Two ultrasonic sensors look backward from a tab that hangs below a delivery robot's rear panel. Close off the space behind that tab, so that mop water and shoes don't reach the sensors and their leads.

Sizes are in mm from the robot's centre on the floor: x sideways, y rearward, z up.
- The tab is 120 wide, from z 97 down to z 58; its inner face is at y 238.8. It can sit up to 2 mm nearer, farther back or to either side, as the body is set on the chassis.
- The sensors are at x ±15, z 75. They reach forward to y 220, and their leads leave upward.
- The chassis underside is at z 97, with M4 threads at x ±71, y 206 and 228. Leads go up through a notch 118 wide that starts at y 210.
- Castor wheels sweep in to x ±82, up to z 65.

No load beyond a stray foot. 300 a year.

This is a cover, open at the top against the chassis and at the rear against the tab. It is one laser-cut blank of 2 mm DC01, folded on the brake, with no welds and no tool to pay for.

Outside it is 120 mm wide with its floor at z 58, so it continues the tab's outline and hangs no lower. It ends at y 236.8, which leaves the 2 mm that the body may stray. If the body strays rearward, the slit against the tab grows to 4 mm. It runs right under the sensors, and left open it would let mop water in there. So once the body is set, a bead of neutral-curing silicone of the alkoxy kind, which doesn't attack steel or copper, closes this slit along the floor and up both sides to the chassis. The bead is cut whenever the body is lifted or the box comes off, and is laid anew afterwards. The front wall stands at y 172, well clear of the sensors and their leads.

The sides fold out into flanges that reach x ±79, under four M4 screws. Their holes are 5 mm, to take up folding error. At x ±60 the walls stay 22 mm clear of the castor wheels.

The front wall is narrower than the box, so the folds don't collide; this leaves about 3 mm open at each corner, which points at the sensors, and the wall stops 0.5 mm below the chassis. Left open, these would let mop water in too. So once the box is screwed on, a bead of the same silicone closes both corners and the gap above the wall. Black powder coat protects the steel.

CAD program (OpenSCAD, mm):

```openscad
// Sensor box. Closes the room behind the rear tab.

$fn = 96;
eps = 0.01;

SKIN = 1.2;
PLATE = 2;
PLATE_R = 1.6;
SIDES = [1, -1];
CLEAR_4 = 4.5;
LENGTH = 480;
END = LENGTH / 2;
IN_Y = END - SKIN;
SKIRT_Z = 97;
TAB_X = 60;
TAB_Z = 58;
CHASSIS_GAP = 2;
BOX_FRONT = 172;
BOX_FLANGE = 19;
BOX_SCREWS = [for (s = SIDES, y = [206, 228]) [s * 71, y]];

rear = IN_Y - CHASSIS_GAP;
neck = BOX_FRONT + PLATE + PLATE_R + 0.5;
BEND_R = PLATE_R + PLATE;  // outside radius of a bend

// A quarter bend as points, from one angle to another
function arc(centre, r, from, to) =
    let (n = $fn / 4)
    [for (i = [0:n]) let (a = from + (to - from) * i / n) centre + r * [cos(a), sin(a)]];

// Half of the channel: flange, side wall and floor
module half_section() {
    top = [TAB_X + PLATE_R, SKIRT_Z - BEND_R];
    bottom = [TAB_X - BEND_R, TAB_Z + BEND_R];
    polygon(concat(
        [[TAB_X + BOX_FLANGE, SKIRT_Z]],
        arc(top, BEND_R, 90, 180),
        arc(bottom, PLATE_R, 0, -90),
        [[-eps, TAB_Z + PLATE], [-eps, TAB_Z]],
        arc(bottom, BEND_R, -90, 0),
        arc(top, PLATE_R, 180, 90),
        [[TAB_X + BOX_FLANGE, SKIRT_Z - PLATE]]
    ));
}

// The front wall and the lip that joins it to the floor
module front_section() {
    bend = [BOX_FRONT + BEND_R, TAB_Z + BEND_R];
    polygon(concat(
        [[BOX_FRONT, SKIRT_Z - 0.5]],
        arc(bend, BEND_R, 180, 270),
        [[neck + eps, TAB_Z], [neck + eps, TAB_Z + PLATE]],
        arc(bend, PLATE_R, 270, 180),
        [[BOX_FRONT + PLATE, SKIRT_Z - 0.5]]
    ));
}

// Silicone closes the slit against the tab, both front corners and the gap above the front wall; it is not drawn
module box() {
    difference() {
        union() {
            translate([0, rear, 0])
                rotate([90, 0, 0])
                    linear_extrude(rear - neck) {
                        half_section();
                        mirror([1, 0]) half_section();
                    }
            rotate([90, 0, 90])
                linear_extrude(2 * (TAB_X - PLATE - PLATE_R - 1), center = true)
                    front_section();
        }
        for (p = BOX_SCREWS)
            translate([p[0], p[1], SKIRT_Z - 2 * PLATE])
                cylinder(r = CLEAR_4 / 2 + 0.25, h = 2 * PLATE + eps);
    }
}

box();
```
